This part rides on two guide blocks, carries the upper axis of a plate-moving stage, and is pulled by a belt.

Datum: midway between the blocks, on their tops; x along the rail, y rearward, z up.
- Block threads: M3 at x = ±12.5 and ±27.5, y = ±10.
- The saddle lies on top, no more than 8 mm up. M4 screws at x = -1.5 and 35, and 3 mm dowels at x = 25, all at y = -26 and 32.
- Belt, 6 mm wide: its back runs at y = 75.3, z = -4.75, and pulls 55 N. Its clamp has M3 screws at x = -18 and -4, z = 2.75.
- Buffers, 15 mm across, on the axis y = 64, z = -3.5, stop the part at faces x = -24 and x = 2.
- A sensor below (-30, 30) needs a 4 x 2 mm magnet.
- Floor: z = -13.
- Load: 19 N m about x.
- 100 a year.

One piece of milled, black-anodised 6061-T6 keeps blocks, saddle and belt in fixed relation. A 79 x 74 mm plate, 6 mm thick, spans both blocks. Its M3 holes are counterbored to 3 mm, so the heads end flush under the saddle. The saddle's threads and dowel holes go right through.

A 26 mm wide arm reaches back and ends exactly at the belt's back, y = 75.3. Its sides are the two stop faces. The last 19 mm hang 11 mm below the plate: this tongue backs the whole belt and meets the full 15 mm of each buffer, yet clears the floor by 2 mm. The clamp's two threads enter the rear face above the belt.

The belt pulls off centre: 55 N x 75.3 mm = 4.1 N m, which the two blocks, 40 mm apart, take as about 104 N each. The magnet is glued in a blind seat in the underside.

The part in FreeCAD (millimetres):

```python
"""X carriage. It joins the X blocks, carries the saddle, and reaches back to the belt."""

import FreeCAD as App
import Part
from FreeCAD import Vector
from math import radians, tan

UP = Vector(0, 0, 1)
LEFT = Vector(-1, 0, 0)
AFT = Vector(0, 1, 0)


class Fix:
    """A set of screws or dowels. Each place lies in the joint face, with z toward the head; grip is what the head clamps."""

    def __init__(self, standard, grip, places):
        self.standard, self.grip, self.places = standard, grip, places
        size = standard.split()[1]
        self.d, self.length = map(float, size.lstrip("M").split("x"))

    def on(self, *frames):
        return Fix(self.standard, self.grip, [frame * place for frame in frames for place in self.places])

    def within(self, frame):
        return self.on(frame.inverse())


def facing(way, points):
    return [App.Placement(Vector(*point), App.Rotation(UP, way)) for point in points]


def grid(xs, ys, zs):
    return [(x, y, z) for x in xs for y in ys for z in zs]


def about(middle, pitch, count=2):
    return [middle + pitch * (k - (count - 1) / 2) for k in range(count)]


PITCH = {2: 0.4, 2.5: 0.45, 3: 0.5, 4: 0.7, 5: 0.8, 6: 1}
CLEARANCE = {2: 2.4, 2.5: 2.9, 3: 3.4, 4: 4.5, 5: 5.5}
COUNTERBORE = {2.5: 5, 3: 6, 4: 8, 5: 10}
MAGNET_D, MAGNET_H = 4, 2  # for the home sensors
GLUE = 0.1
PRESS = 0.02
LEAD_IN = 0.4
FOOT_H = 8
BASE_T = 8
FLOOR = FOOT_H + BASE_T
MGN12 = dict(wide=12, high=8, pitch=25, bolt=3.5, block=(27, 34.7, 13), holes=(20, 15), thread=3.5, gap=3)
BELT_T = 0.6
PULLEY_D = 12.2
BELT_BACK = PULLEY_D / 2 + BELT_T
IDLER_LONG = 8.5
BRACKET_T = 4
JAW = (24, 14, 4)
JAW_SCREW = 7.5
JAW_FIX = Fix("ISO4762 M3x10", JAW[2], facing(UP, grid(about(0, 14), [JAW_SCREW], [0])))


def block_holes(guide):
    return facing(UP, grid(*(about(0, pitch) for pitch in guide["holes"]), [guide["block"][2]]))


X_BELT_Y = 112
X_RAIL = App.Placement(Vector(137, 30, FLOOR), App.Rotation(UP, 90))
X_CARRIAGE = App.Placement(Vector(194, X_RAIL.Base.y, FLOOR + MGN12["block"][2]), App.Rotation())
X_BLOCKS = [App.Placement(Vector(x, X_RAIL.Base.y, FLOOR), App.Rotation(UP, 90)) for x in about(X_CARRIAGE.Base.x, 40)]
X_PLATE, X_PLATE_T, X_ARM, X_TONGUE = ((-38, 41), (-34, 40)), 6, (-24, 2), (19, 11)
X_ARM_END = X_BELT_Y - BELT_BACK - X_RAIL.Base.y
X_BELT_Z = FLOOR + BRACKET_T + IDLER_LONG / 2
X_JAW = App.Placement(
    Vector(X_CARRIAGE.Base.x + sum(X_ARM) / 2, X_BELT_Y - BELT_BACK, X_BELT_Z), App.Rotation(LEFT, UP, AFT)
)
X_MAGNET = App.Placement(Vector(-30, 30, 0), App.Rotation())
BLOCK_FIX = Fix("ISO4762 M3x6", 3, block_holes(MGN12))
SADDLE_T = 8
SADDLE = App.Placement(Vector(205, 11, X_CARRIAGE.Base.z + X_PLATE_T + SADDLE_T), App.Rotation())
SADDLE_FIX = Fix("ISO4762 M4x10", 4, facing(UP, grid((-12.5, 24), about(22, 58), [-SADDLE_T])))
SADDLE_PINS = Fix("ISO2338 3x10", 5, facing(UP, grid([14], about(22, 58), [-SADDLE_T])))


def block(xs, ys, zs):
    return Part.makeBox(xs[1] - xs[0], ys[1] - ys[0], zs[1] - zs[0], Vector(xs[0], ys[0], zs[0]))


def placed(shape, places):
    return [shape.transformed(place.toMatrix()) for place in places]


def hole(d, z0, z1, places):
    return placed(Part.makeCylinder(d / 2, abs(z1 - z0), Vector(0, 0, min(z0, z1))), places)


def drilled(d, depth, places):
    """A blind hole that ends in the drill's point."""
    point = d / 2 / tan(radians(70))
    tip = Part.makeCone(0, d / 2, point, Vector(0, 0, -depth - point))
    return hole(d, -depth, 0, places) + placed(tip, places)


def lead_in(d, places):
    return placed(Part.makeCone(d / 2, d / 2 + LEAD_IN, LEAD_IN, Vector(0, 0, -LEAD_IN)), places)


def flipped(places):
    return [place * App.Placement(Vector(), App.Rotation(Vector(1, 0, 0), 180)) for place in places]


def tapped(fix, through=None):
    """The threads for a set of screws: through a thickness, or blind."""
    depth = fix.length - fix.grip + 2 * PITCH[fix.d]
    tools = hole(fix.d, -(through or depth), 0, fix.places)
    if not through:
        tools += drilled(fix.d - PITCH[fix.d], depth + 2 * PITCH[fix.d], fix.places)
    return tools


def cleared(fix, thickness):
    """The clearance holes for a set of screws, counterbored where the head lies below the face."""
    tools = hole(CLEARANCE[fix.d], 0, thickness, fix.places)
    if thickness > fix.grip:
        tools += hole(COUNTERBORE[fix.d], fix.grip, thickness, fix.places)
    return tools


def dowelled(pins, through):
    """Reamed holes in which dowels are pressed."""
    return hole(pins.d - PRESS, -through, 0, pins.places) + lead_in(pins.d - PRESS, pins.places)


def magnet_seat(place):
    return drilled(MAGNET_D + GLUE, MAGNET_H, flipped([place]))


tongue = (X_ARM_END - X_TONGUE[0], X_ARM_END)
carriage = block(*X_PLATE, (0, X_PLATE_T)).fuse(block(X_ARM, (0, X_ARM_END), (0, X_PLATE_T))).removeSplitter()
corners = [
    e for e in carriage.Edges
    if abs(e.CenterOfMass.z - X_PLATE_T / 2) < 1e-4 and e.CenterOfMass.y < tongue[0]
]
carriage = carriage.makeFillet(5.5, corners)
carriage = carriage.fuse(block(X_ARM, tongue, (-X_TONGUE[1], 0))).removeSplitter()
for tools in (
    cleared(BLOCK_FIX.on(*X_BLOCKS).within(X_CARRIAGE), X_PLATE_T),
    tapped(SADDLE_FIX.on(SADDLE).within(X_CARRIAGE), through=X_PLATE_T),
    dowelled(SADDLE_PINS.on(SADDLE).within(X_CARRIAGE), through=X_PLATE_T),
    tapped(JAW_FIX.on(X_JAW).within(X_CARRIAGE)),
    magnet_seat(X_MAGNET),
):
    for tool in tools:
        carriage = carriage.cut(tool)

result = carriage.removeSplitter()
Part.show(result)
```
